On top of a welded pedestal, this part is the seat for a robot's 200 mm wide beam, whose underside is flat over 152 mm. From the seat's centre, the beam has M12 threads at x = ±248 and ±275, y = ±50 mm, and two 10 mm dowels at x = ±262, y = 0 that stand out 14 mm; below, an upright column of 80 x 120 mm is centred at x = 190, a leaning one at x = -143, and two webs between them close a box. It must hold tilting moments of 1.15 kN·m across the beam and 3.1 kN·m along it, and a 12 kN push along it, and 300 are needed a year.

Welding bends any plate, and the beam needs a flat seat. So I cut the plate from 20 mm S235, weld it on, and then mill the top to 19 mm. Screw and dowel holes are made after welding too, so their positions are true.

The plate is 590 x 160 mm: it covers the beam's flat and reaches past the columns. That puts all eight M12 screws outside the columns, the nearest head 9 mm from a column's face, where a key reaches them from below. At about 40 kN preload each and a friction of 0.15 they hold 48 kN against the 12 kN push; tilting adds under 5 kN a screw.

One dowel gets a round hole, the other a slot 2 mm longer than the dowel and 16 mm deep. The slot lies along the line between them, so both enter whatever their exact distance.

A 60 mm hole in the middle lets gas out of the box while it is welded.

CAD program (FreeCAD, mm):

```python
"""Head plate, from the middle of its underside; the beam's seat is its top, at z = 19."""

import FreeCAD as App
import Part
from FreeCAD import Vector

CLEAR = {3: 3.4, 4: 4.5, 5: 5.5, 6: 6.6, 8: 9, 10: 11, 12: 13.5, 16: 18}
DOWEL_GIVE, DOWEL_PLAY = 2, 0.03  # the slot for one dowel of a pair is so much longer and wider than the dowel


def grid(firsts, seconds):
    return [(a, b) for a in firsts for b in seconds]


def both(size, middle=0):
    return (middle - size, middle + size)


HEAD_L = 590
HEAD_W = 160
HEAD_T = 19
HEAD_SCREWS, HEAD_DOWELS, BEAM_DOWEL = grid((-275, -248, 248, 275), both(50)), grid(both(262), (0,)), (10, 30)


def drill(shape, places, d, depth):
    return shape.cut([Part.makeCylinder(d / 2, depth, Vector(x, y, HEAD_T - depth)) for x, y in places])


def dowel_slot(shape, place, d, depth):
    """Lies along the line to the other dowel, so that both go in whatever their distance."""
    r = (d + DOWEL_PLAY) / 2
    h = DOWEL_GIVE / 2
    a, b, c, e = Vector(-h, -r, 0), Vector(h, -r, 0), Vector(h, r, 0), Vector(-h, r, 0)
    outline = Part.Wire([
        Part.LineSegment(a, b).toShape(),
        Part.Arc(b, Vector(h + r, 0, 0), c).toShape(),
        Part.LineSegment(c, e).toShape(),
        Part.Arc(e, Vector(-h - r, 0, 0), a).toShape(),
    ])
    slot = Part.Face(outline).extrude(Vector(0, 0, depth))
    return shape.cut(slot.translated(Vector(place[0], place[1], HEAD_T - depth)))


HEAD_SLOT = (HEAD_DOWELS[1], BEAM_DOWEL[0], BEAM_DOWEL[1] / 2 + 1)

plate = Part.makeBox(HEAD_L, HEAD_W, HEAD_T, Vector(-HEAD_L / 2, -HEAD_W / 2, 0))
plate = plate.makeFillet(10, [e for e in plate.Edges if e.BoundBox.ZLength > HEAD_T / 2])
plate = drill(plate, HEAD_SCREWS, CLEAR[12], HEAD_T)
plate = drill(plate, HEAD_DOWELS[:1], BEAM_DOWEL[0], HEAD_T)
plate = dowel_slot(plate, *HEAD_SLOT)
plate = drill(plate, [(0, 0)], 60, HEAD_T)  # lets the gas out of the closed box while it is welded

result = plate
Part.show(result)
```
